Lower half of a toy drone's slide-in battery case; 100,000 a year. The owner pulls it out aft, without tools. Datum: middle of the craft at landing level; x sideways, y aft, z up, in mm.

- Tunnel: 29.5 wide, floor at z 5.2. The floor has an opening 11.2 wide, from y 36.8 to 40.25, to hold the case by. Behind this opening the floor ends at y 42.4.
- Lid: joined for good at z 13.4; outline 29 x 72.4, from y −22 to 50.4. It stops anything that rises 2.2 at the tail.
- Cell: 31 g, 26 wide, y −7 to 49, from z 8.35 up to 19.35, on a 0.5 sheet. It must not reach the board in a crash.
- Charge board: 26.6 x 11 x 0.8, y −20.8 to −9.8, underside z 11. Its chip gives off 0.8 W at negative x.
- Ports: power socket 10 x 5 in the front, from z 11.8 up; USB-C in the +x side at y −15.3, z 13.4.

The case needs a spring to hold it and has to be welded shut, and moulded ABS does both. The tray is an open cup with 1 mm walls, its underside at z 5.35.

The latch is a tongue of the floor itself, 10.6 mm wide and 1.6 mm thick, freed by 1 mm slits. Its barb reaches 0.7 mm into the tunnel's opening, and its end is the finger grip. Lifted to the lid's stop it bends 2.2 mm over 22 mm, a strain of about 1%, which ABS bears. Ribs round it carry the sheet, so the latch never presses on the cell.

A bulkhead 1.2 mm thick stands between cell and board and stops the cell in a crash. Its two upper wings leave a gap for the leads. The board lies on two rails, at x 0 and 9.5, away from the hot chip. Both ports are cut half into the tray's rim, so they need no side cores. A 1 mm chamfer under the nose helps the case into the tunnel.

The model, in FreeCAD:

```python
"""Battery tray."""

import math
import FreeCAD as App
import Part
from FreeCAD import Vector

THIN_COVE = 0.5
PACK = (14.5, -22, 50.4, 5.35, 21.35)  # half its width, y, y, z, z
PACK_WALL = 1
PACK_SEAM = 13.4
PACK_NOSE = 1
CELL = (13, -7, 49, 8.35, 19.35)  # 11 x 26 x 54, and 2 for its protection board
GUARD = (25, 55.6, 0.5, 1)  # width, length, thickness and corner of the sheet under the cell, which shuts off the latch
BULKHEAD = (-9.7, -8.5, 4.2)  # y, y, and half the gap for the cell's leads: it takes the plug's push from the board, and the cell in a crash
LATCH_W, LATCH_ROOT, LATCH_GRIP, LATCH_SLIT = 10.6, 28.5, 43.2, 1
LATCH_T = 1.6
NOTCH_LEAN = 0.055  # of the sides of the gap over the latch, where the halves of the mould shut
BARB_Y = 39.9
BARB_L = 2.6
BARB_H = 0.85
CHARGER = (13.3, -20.8, -9.8, 11, 0.8)  # half its width, y, y, underside, thickness
CHARGER_RAILS = (0, 9.5)  # x: between the socket's pins and under the USB-C receptacle, away from the hot charger chip
PLUG_W = 10
PLUG_H = 5
USB_MOUTH = (9.4, 3.7)  # for a USB-C receptacle, 8.94 x 3.26
SIDE_VIEW = App.Placement(Vector(), App.Rotation(Vector(1, 1, 1), 120))  # draws (y, z), rises along +x
FRONT_VIEW = App.Placement(Vector(), App.Rotation(Vector(1, 0, 0), 90))  # draws (x, z), rises along -y


def both(half):
    """A whole outline from its half at +x."""
    return [*half, *((-x, *rest) for x, *rest in half[::-1] if x)]


def flipped(points, side=-1):
    return [(side * x, *rest) for x, *rest in points]


def oblong(x0, x1, y0, y1, r=0):
    return [(x0, y0, r), (x1, y0, r), (x1, y1, r), (x0, y1, r)]


def outline(points, grow=0.0, z=0.0):
    """A closed wire through corners (x, y, radius), moved outward by grow."""
    spots = [Vector(p[0], p[1], z) for p in points]
    hand = math.copysign(1, sum(a.cross(b).z for a, b in zip(spots, spots[1:] + spots[:1])))
    corners = []
    for k, (spot, point) in enumerate(zip(spots, points)):
        come = (spot - spots[k - 1]).normalize()
        go = (spots[(k + 1) % len(spots)] - spot).normalize()
        bend = come.cross(go).z
        if abs(bend) < 1e-9:
            continue
        tip = spot + Vector(come.y + go.y, -come.x - go.x, 0) * (hand * grow / (1 + come.dot(go)))
        if len(point) < 3 or not point[2]:
            corners.append([tip])
            continue
        r = max(point[2] + grow * math.copysign(1, bend * hand), 0.2)
        half = math.acos(come.dot(go)) / 2
        reach = r * math.tan(half)
        middle = tip + (go - come).normalize() * (r * (1 / math.cos(half) - 1))
        corners.append([tip - come * reach, middle, tip + go * reach])
    edges = []
    for this, after in zip(corners, corners[1:] + corners[:1]):
        if len(this) > 1:
            edges.append(Part.Arc(*this).toShape())
        edges.append(Part.LineSegment(this[-1], after[0]).toShape())
    return Part.Wire(edges)


def prism(points, z0, z1, grow=0.0, draft=0.0, true_at=None, on=App.Placement()):
    """An outline raised from z0 to z1. It narrows toward z1 by the draft, and has its own size at z0 or at true_at."""
    if not draft:
        solid = Part.Face(outline(points, grow, z0)).extrude(Vector(0, 0, z1 - z0))
    else:
        slope = math.copysign(1, z1 - z0) * math.tan(math.radians(draft))
        start = z0 if true_at is None else true_at
        solid = Part.makeLoft([outline(points, grow - slope * (z - start), z) for z in (z0, z1)], True, True)
    return solid.transformed(on.toMatrix())


def block(x0, x1, y0, y1, z0, z1):
    return Part.makeBox(x1 - x0, y1 - y0, z1 - z0, Vector(x0, y0, z0))


def inside_corners(shape, where=lambda spot: True):
    """The sharp inside edges of a shape, or those whose middle lies in a given place."""
    found = []
    for edge in shape.Edges:
        spot = edge.valueAt((edge.FirstParameter + edge.LastParameter) / 2)
        faces = shape.ancestorsOfType(edge, Part.Face)
        if len(faces) != 2 or not where(spot):
            continue
        one, other = [face.normalAt(*face.Surface.parameter(spot)) for face in faces]
        # Beside an inside edge, a step out of one face lands in the material behind the other
        if one.cross(other).Length > 0.4 and shape.isInside(spot + (one - other) * 0.05, 1e-6, False):
            found.append(edge)
    return found


SIDES = (1, -1)
PLUG_Z = CHARGER[3] + CHARGER[4]
PACK_PLAN = oblong(-PACK[0], PACK[0], PACK[1], PACK[2], 2)
USB_Y = (CHARGER[1] + CHARGER[2]) / 2


def pack_ports():
    """The openings for the power socket and the USB-C receptacle, half in the tray and half in the lid."""
    w, h = USB_MOUTH
    return [prism(both([(PLUG_W / 2, PLUG_Z), (PLUG_W / 2 + 0.25, PACK_SEAM), (PLUG_W / 2, PLUG_Z + PLUG_H)]), -PACK[1] - 1.2, -PACK[1] + 1, 0.1, on=FRONT_VIEW),
            prism(oblong(USB_Y - w / 2, USB_Y + w / 2, PACK_SEAM - h / 2, PACK_SEAM + h / 2, 1), PACK[0] - 1.2, PACK[0] + 1, on=SIDE_VIEW)]


def pack_half(z):
    """One cup of the case, from the seam to its floor at z."""
    hollow = prism(PACK_PLAN, PACK_SEAM, z + math.copysign(PACK_WALL, PACK_SEAM - z), -PACK_WALL, 0.6)
    return prism(PACK_PLAN, PACK_SEAM, z, 0, 0.6).cut(hollow)


LATCH_TIP = PACK[3] - 0.15  # the top of its grip
LATCH_UNDER = [(LATCH_ROOT - 3, PACK[3]), (BARB_Y - BARB_L, PACK[3]), (BARB_Y - 0.5, PACK[3] - BARB_H), (BARB_Y, PACK[3] - BARB_H), (BARB_Y, PACK[3]),
               (LATCH_GRIP - 0.2, PACK[3]), (LATCH_GRIP + 1, LATCH_TIP - 1), (PACK[2], LATCH_TIP - 1)]
LATCH_BACK = [(LATCH_ROOT - 3, PACK[3] + LATCH_T), (BARB_Y - 4, PACK[3] + LATCH_T), (LATCH_GRIP - 0.4, PACK[3] + 0.95), (PACK[2] - 2, LATCH_TIP), (PACK[2], LATCH_TIP)]
GUARD_SEAT = CELL[3] - GUARD[2]


def latch_notch(z0, z1, y0, y1):
    """The gap over the latch in the tray's rear wall, which the lid's stop closes."""
    half = LATCH_W / 2 + LATCH_SLIT
    return prism(both([(half + (z - PACK[3]) * NOTCH_LEAN, z) for z in (z0, z1)]), -y0, -y1, on=FRONT_VIEW)


low, floor, nose, rim = PACK[3], PACK[3] + PACK_WALL, PACK[1], LATCH_W / 2 + LATCH_SLIT
y0, y1, gap = BULKHEAD

tray = pack_half(low)
tray = tray.cut(prism([(nose - 1, low - 1), (nose + PACK_NOSE + 1, low - 1), (nose - 1, low + PACK_NOSE + 1)], -20, 20, on=SIDE_VIEW))

# Ribs under the guard sheet, closed round the latch; rails under the charge board; the bulkhead, whose two wings locate the lid
ribs = [block(s * x - 0.5, s * x + 0.5, y1 - 0.5, PACK[2] - 0.5, floor - 0.2, GUARD_SEAT) for x in (rim + 0.65, 11) for s in SIDES]
ribs.append(block(-rim - 0.5, rim + 0.5, LATCH_ROOT - 3.5, LATCH_ROOT - 2.3, floor - 0.2, GUARD_SEAT))
rails = [prism(oblong(x - 0.5, x + 0.5, nose + 0.5, y0 + 0.5), floor - 0.2, CHARGER[3], 0, 0.6) for x in CHARGER_RAILS]
bulkhead = prism(oblong(0.5 - PACK[0], PACK[0] - 0.5, y0, y1), floor - 0.2, PACK_SEAM, 0, 0.6, CHARGER[3])
tray = tray.multiFuse([*ribs, *rails, bulkhead]).removeSplitter().Solids[0]
tray = tray.makeFillet(THIN_COVE, inside_corners(tray, lambda spot: spot.z < CHARGER[3] - 0.1))

wings = [prism(flipped(oblong(gap, PACK[0] - PACK_WALL - 0.2, y0, y1), s), PACK_SEAM, CELL[4] - 0.4, 0, 0.6, CHARGER[3]) for s in SIDES]
tray = tray.multiFuse(wings).removeSplitter()
tray = tray.fuse(block(-rim - 0.5, rim + 0.5, LATCH_ROOT - 3, LATCH_ROOT, floor - 0.2, low + LATCH_T)).removeSplitter()
for opening in [latch_notch(low - 1, PACK_SEAM + 1, LATCH_ROOT, PACK[2] + 1), *pack_ports()]:
    tray = tray.cut(opening)
tray = tray.fuse(prism([*LATCH_UNDER, *LATCH_BACK[::-1]], -LATCH_W / 2, LATCH_W / 2, on=SIDE_VIEW)).removeSplitter()

result = tray
Part.show(result)
```
